A level plate ties together the rear corner of a mobile robot's welded frame, around a moving caster. Left and right are needed, 100 a year in all.

Positions are from the robot's centre line (x), driven axle (y) and floor (z).
- Inner wall at x 145, with a slot for a 20 mm tab at y 352. Cross plate at y 163. Steel bumper bar round the outside, inner faces at x 294.6 and y 414.6.
- The caster's plate, x 182 to 242 and y 295 to 375 with its top at z 86.4 on a level floor, rises into this level with the lever ahead of it. The lever swings up by 3° about y 222, z 125.
- An upright plate stands on top at x 264 to 269, y 163 to 242. It brings 600 N from a wheel pivot.
- Two upright posts, 4.8 mm thick with 14 mm tabs, stand at 272, 263 and 174, 394, turned 37°.
- On one side of the robot, a 42 mm scanner passes at 270, 390. It hangs from M4 screws at 238, 405 and 285, 358, and goes in from below.
- Underside at z 90, top no higher than z 97.

Everything meets at one level, so a flat plate does the job: 6.35 mm S355, laser cut, tumbled, and welded in. That thickness gives the M4 screws a full thread, tapped after welding, and fills most of the 7 mm allowed.

The caster's plate rises into this level, so the piece runs round it as a hook, with 4 mm clear at the sides and 5 behind. The swing carries the caster's plate 2 mm back as it rises, so 3 mm remain behind it at the top. The scanner's seat is a slot 45 mm wide that runs out through the corner. Between it and the caster's opening only a neck of about 6 mm remains. The bumper bar, welded along both outer edges, bridges that weak place.

Tabs and slots locate the wall and the two posts, so the corner needs little jigging. All holes go straight through, and the plate turned over fits the other side.

CAD program (build123d, mm):

```python
"""Corner plate. The caster's plate rises and falls inside it.

x and y are the brief's; z = 0 is at mid-thickness, 93.2 above the floor.
"""

from build123d import *

COVER_T = 1.9
FRAME_T = 3.04
DECK_T = 4.76
PLATE_T = 6.35
SIDE_X, END_Y, CORNER_R = 300, 420, 35
SIDE_IN, END_IN = SIDE_X - COVER_T, END_Y - COVER_T
LINER_ANGLE = 37
LINER_U = 380
LINER_SCREWS_V = (46, 210)
TUB_X = 145
BULKHEAD_Y = 160
TAB, TAB_PLAY = 20, 0.2  # tabs in slots locate the plates for welding
CORNER_TABS_Y = (352, 220)
FOOT_TAB = (14, 5)
OUTRIGGER_Y = BULKHEAD_Y + FRAME_T
BUMPER_X = SIDE_IN - 0.5
BUMPER_Y = END_IN - 0.5
BUMPER_R = CORNER_R - COVER_T - 0.5 - FRAME_T
REAR_CASTER = (212, 345)
CASTER_ROOM = 4
CASTER_PLATE = 60
SIDE_PLATE_X = 264
CHEEK_Y = 242
SCANNER_X = 270
SCANNER_Y = 390
SCANNER_HEAD = 42
SCANNER_POSTS = [(-32, -15), (15, 32)]


def outline(*corners):
    """A polygon; a corner's third number rounds it."""
    with BuildSketch() as sketch:
        Polygon(*[corner[:2] for corner in corners], align=None)
        for x, y, *radius in corners:
            if radius:
                fillet(sketch.vertices().sort_by_distance((x, y, 0))[0], radius[0])
    return sketch.sketch


def corner_plan(tabs, *inner):
    """A plate that fills a corner out to the bumper bar, with the slots of the two upright posts and the scanner's seat."""
    x, y = BUMPER_X - FRAME_T, BUMPER_Y - FRAME_T
    with BuildSketch() as plan:
        add(outline(*inner, (x - 5, OUTRIGGER_Y), (x, OUTRIGGER_Y + 5), (x, y, BUMPER_R), (TUB_X, y)))
        with Locations(*[(TUB_X, tab) for tab in tabs]):
            Rectangle(2 * FRAME_T, TAB)
        with Locations(Rot(0, 0, LINER_ANGLE)), Locations(*[(LINER_U - COVER_T - DECK_T / 2, v) for v in LINER_SCREWS_V]):
            Rectangle(DECK_T + TAB_PLAY, FOOT_TAB[0] + TAB_PLAY, mode=Mode.SUBTRACT)
        with Locations((SCANNER_X, SCANNER_Y)):
            SlotCenterPoint((20, 20), (0, 0), SCANNER_HEAD + 3, mode=Mode.SUBTRACT)
            with Locations(*[(x, -y) for x, y in SCANNER_POSTS]):
                Circle(4 / 2, mode=Mode.SUBTRACT)
    return plan.sketch


(x, y), room = REAR_CASTER, CASTER_PLATE / 2 + CASTER_ROOM
inner = [(TUB_X, 326), (x - room, 326, 6), (x - room, y + room + 1, 6), (x + room, y + room + 1, 8), (x + room, CHEEK_Y + 24, 10), (SIDE_PLATE_X, CHEEK_Y + 6, 10), (SIDE_PLATE_X, OUTRIGGER_Y)]
with BuildPart() as plate:
    extrude(corner_plan(CORNER_TABS_Y[:1], *inner), amount=PLATE_T / 2, both=True)

result = plate.part
```
